An underwater vehicle has a removable cover in its round hull, and the cover needs a seat. X runs aft from the hull's tip; angles are from the top.

- Hull skin: ASA, radius 245 inside. Its opening runs from X 426.5 to 1476.5 and 60.3° to each side, corners R51.5. The ASA cover is 1.5 smaller all round and lies flush.
- M5 countersunk screws hold the cover, on both sides: at X 695, 950 and 1200, 57.5° from the top; at X 452 and 1450, 55.0°.
- The hull slides lengthwise over a chassis that reaches radius 236.6.
- Other rings inside the skin end at X 400 and begin again at X 1525.
- Under water, floats on the cover pull it up with about 100 N.
- The cover comes off often. Sea water, -20 to 55 °C.
- Ten a year.

The seat has 8.4 mm between skin and chassis. I use 8 mm sheet with 0.1 for glue, which leaves 0.3 to slide past the chassis. ASA is the skin's own material, so the two grow alike and bond well.

The part is a frame, cut flat with its window and then rolled hot to the hull's radius; a vacuum former for ten pieces isn't worth making. It reaches 18 beyond the cover's edge, which gives a glue strip 16.5 wide under the skin, and 32 under the cover, which takes the screws. It ends at X 410 and 1493, clear of the rings.

Threads cut in ASA would wear out under a cover that comes off often. The ten holes are therefore Ø7.4, for heat-set M5 inserts 8 long, which use the full thickness. Each screw carries only about 10 N from the floats.

The model, in CadQuery:

```python
"""Fore ledge."""

import math
import cadquery as cq

HULL_R, SKIN, LEDGE, BOND = 250, 5, 8, 0.1
HATCH_CORNER, LEDGE_OUT, LEDGE_IN = 50, 18, 32  # a ledge reaches so far out from its hatch's edge, and so far in under the hatch
FORE_HATCH = dict(x=(428, 1475), angle=60, screws=(452, 695, 950, 1200, 1450))  # the cover, which lifts straight up
SCREW_EDGE, CORNER_SCREW_EDGE = 11, 22  # from a hatch's long edge to its screws
INSERT_D = 7.4


def sin(degrees):
    return math.sin(math.radians(degrees))


def cos(degrees):
    return math.cos(math.radians(degrees))


def rolled(angle):
    """A turn about the hull's axis, from the top toward port."""
    return cq.Location((0, 0, 0), (1, 0, 0), angle)


def drilled(body, places, d, depth):
    """Plain holes that go down from each place."""
    hole = cq.Workplane("XY").circle(d / 2).extrude(-depth).val()
    for place in places:
        body = body.cut(cq.Workplane(obj=hole.moved(place)))
    return body


def on_skin(x, angle):
    """A place on the hull, so many degrees from the top toward port, with z pointing out."""
    return rolled(angle) * cq.Location((x, 0, HULL_R))


def rolled_prism(x, angle, points, middle, smooth):
    """What rolling makes of a cut in the flat blank: its walls fan out from the axis. The points lie along X and round
    the hull from x and angle; the first smooth of them lie on one curve."""
    wires = []
    for height in (middle - 25, middle + 12):
        ring = [cq.Vector(x + along, -height * math.tan(round_ / middle), height) for along, round_ in points]
        curve = cq.Edge.makeSpline(ring[:smooth], parameters=list(range(smooth)))
        rest = [*ring[smooth - 1 :], ring[0]]
        wires.append(cq.Wire.assembleEdges([curve, *(cq.Edge.makeLine(a, b) for a, b in zip(rest, rest[1:]))]))
    return cq.Workplane(obj=cq.Solid.makeLoft(wires, True).moved(rolled(angle)))


def panel(x0, x1, angle, outer, inner, corner):
    """A piece of the parallel body between two insets, angle to each side of the top."""
    middle = HULL_R - (outer + inner) / 2
    piece = (
        cq.Workplane("XZ")
        .moveTo(x0, HULL_R - inner)
        .rect(x1 - x0, inner - outer, centered=False)
        .revolve(2 * angle, (0, 0, 0), (1, 0, 0))
        .rotate((0, 0, 0), (1, 0, 0), -angle)
    )
    arc = [((corner + 0.05) * cos(15 * k), (corner + 0.05) * sin(15 * k)) for k in range(7)]
    outline = [*arc, (0, corner + 5), (corner + 5, corner + 5), (corner + 5, 0)]
    for end in (-1, 1):
        for side in (-1, 1):
            points = [(end * a, side * b) for a, b in outline]
            centre = x1 - corner if end > 0 else x0 + corner, side * (angle - math.degrees(corner / middle))
            piece = piece.cut(rolled_prism(*centre, points, middle, len(arc)))
    return piece


def arc_angle(length):
    return math.degrees(length / HULL_R)


def hatch_panel(hatch, more, outer, inner):
    """A hatch's outline, grown by more."""
    return panel(hatch["x"][0] - more, hatch["x"][1] + more, hatch["angle"] + arc_angle(more), outer, inner, HATCH_CORNER + more)


def hatch_screws(hatch):
    ends = hatch["screws"][0], hatch["screws"][-1]
    return [on_skin(x, side * (hatch["angle"] - arc_angle(CORNER_SCREW_EDGE if x in ends else SCREW_EDGE))) for x in hatch["screws"] for side in (1, -1)]


hatch = FORE_HATCH

ledge = hatch_panel(hatch, LEDGE_OUT, SKIN + BOND, SKIN + BOND + LEDGE)
ledge = ledge.cut(hatch_panel(hatch, -LEDGE_IN, 0, 2 * LEDGE))
ledge = drilled(ledge, hatch_screws(hatch), INSERT_D, 20)

result = ledge
```
